- Landing leg of a spraying drone, one of four. It leans 15 degrees from vertical.
- Datum: axis of the skid below; stations run up the leg.
- Lower joint: a socket for an 18 mm tube, floor at 13 mm, mouth at 44, with an M3 bolt across it at 30.
- Upper joint: a bonded metal socket, 18.2 bore, mouth at 416.8 mm; the leg ends at 460.3.
- Clamped braces and tank brackets grip it in between, on 18 mm.
- A hard landing brings 200 N straight up at the skid.
- One leg in each drone houses a compass, 14.8 across and 36 long, with its lead leading out at the top.
- Wet crops, mud and chemical mist. Need: 32,000 a year.

A leaning leg bends when it lands. At the upper socket the lever is 416.8 × sin 15° = 108 mm, so 200 N gives 21.6 N m. An 18 mm tube with a 1.5 mm wall has a section modulus of 296 mm³ and sees 75 MPa with the compression, without counting any help from the tank brackets.

I use the phenolic laminate grade, with the stock ordered as carbon fibre epoxy of at least 500 MPa. That keeps a wide margin if one side lands first. The tube is not magnetic, and its 15 mm bore just takes the compass.

The leg is sawn to 447.3 mm from rolled tube. One 3.4 mm hole goes through both walls, 17 mm from the lower end, for the M3 bolt. The upper end is only bonded, over 43.5 mm, so the highly bent section has no hole.

The part in FreeCAD (millimetres):

```python
"""Leg. z = 0 at its lower end, 13 mm up the leg from the skid's axis."""

import math
import FreeCAD as App
import Part
from FreeCAD import Vector

ARM_Z = 505  # plane of the arms' axes
LEG_D = 18
TUBE_WALL = 1.5
M3_CLEAR = 3.4
PAN_Z = -43
SKID_Z = 13
LEAN = 15
LEG_TOP = (ARM_Z + PAN_Z - SKID_Z) / math.cos(math.radians(LEAN))
LEG_FROM = 13
LEG_TO = LEG_TOP - 4.5
TEE_BOLT = 30

length = LEG_TO - LEG_FROM
outer = Part.makeCylinder(LEG_D / 2, length)
inner = Part.makeCylinder(LEG_D / 2 - TUBE_WALL, length)
tube = outer.cut(inner)

bore = Part.makeCylinder(M3_CLEAR / 2, 2 * LEG_D, Vector(0, LEG_D, TEE_BOLT - LEG_FROM), Vector(0, -1, 0))

result = tube.cut(bore)
Part.show(result)
```
